The shaft of a small drone motor runs in two ball bearings of 1.5 mm bore, whose inner rings are 2.2 mm across and outer rings begin at 2.24 mm; from the motor's mounting face they span 0 to 2 mm and 6.4 to 8.4 mm. Above them an aluminium bell with a 2 mm hole, from 9 to 12 mm, must be fixed to the shaft without adhesive, and a propeller with a 1.55 mm bore is centred on the end that sticks out of the bell. Thrust pulls the rotor up with 2.1 N, crashes push it down, and under the lower bearing there is room for a 0.2 mm washer and a standard 1.2 mm E-clip; we need 20,000 a year.

Bearings this small wear a soft shaft, so it is 420 stainless steel, turned with grinding stock, hardened, then ground on journals and collar. The journals are 1.495 mm, an easy slide through the bearings.

The bell is pressed on a 2.024 mm collar, whose chamfer leads it in. This fit carries the thrust without glue. A 2.6 mm flange under the bell sets its height and takes blows from above. On its own the flange would rub the upper bearing's outer ring, so a land 0.1 mm high and 2.024 mm across stands below it and touches only the inner ring.

Thrust tries to pull the shaft up and out, and the E-clip in a groove 1.2 mm in diameter and 0.4 mm wide stops it against washer and lower bearing. The shaft ends 0.8 mm below the groove, to back the clip. At the top it stands 4 mm out of the bell for the propeller. Both ends are chamfered.

The part in CadQuery (millimetres):

```python
"""Motor shaft. Its collar is pressed into the bell up to the flange, whose land stands on the upper bearing's inner ring."""

import cadquery as cq

POST_CHAMFER = 0.2
SHAFT_D = 1.5
MOTOR_H = 12
TUBE_TOP = 8.4
BELL_Z = 9
COLLAR_D, FLANGE_D, LAND_H, LEAD_IN, SHAFT_OUT, SHAFT_END, WASHER_T = 2, 2.6, 0.1, 0.1, 4, -1.4, 0.2
GROOVE_D = 1.2
GROOVE_W = 0.4
PRESS = 0.024
SLIP = 0.005

shaft = (
    cq.Workplane("XY", origin=(0, 0, SHAFT_END))
    .circle((SHAFT_D - SLIP) / 2)
    .extrude(MOTOR_H + SHAFT_OUT - SHAFT_END)
    .faces("<Z or >Z")
    .edges()
    .chamfer(POST_CHAMFER)
)
collar = (
    cq.Workplane("XY", origin=(0, 0, TUBE_TOP))
    .circle((COLLAR_D + PRESS) / 2)
    .extrude(MOTOR_H - LAND_H - TUBE_TOP)
    .faces(">Z")
    .edges()
    .chamfer(2 * LEAD_IN)
)
flange = (
    cq.Workplane("XY", origin=(0, 0, TUBE_TOP + LAND_H))
    .circle(FLANGE_D / 2)
    .extrude(BELL_Z - TUBE_TOP - LAND_H)
)
groove = (
    cq.Workplane("XY", origin=(0, 0, -WASHER_T - GROOVE_W))
    .circle(COLLAR_D / 2)
    .circle(GROOVE_D / 2)
    .extrude(GROOVE_W)
)

result = shaft.union(collar).union(flange).cut(groove)
```
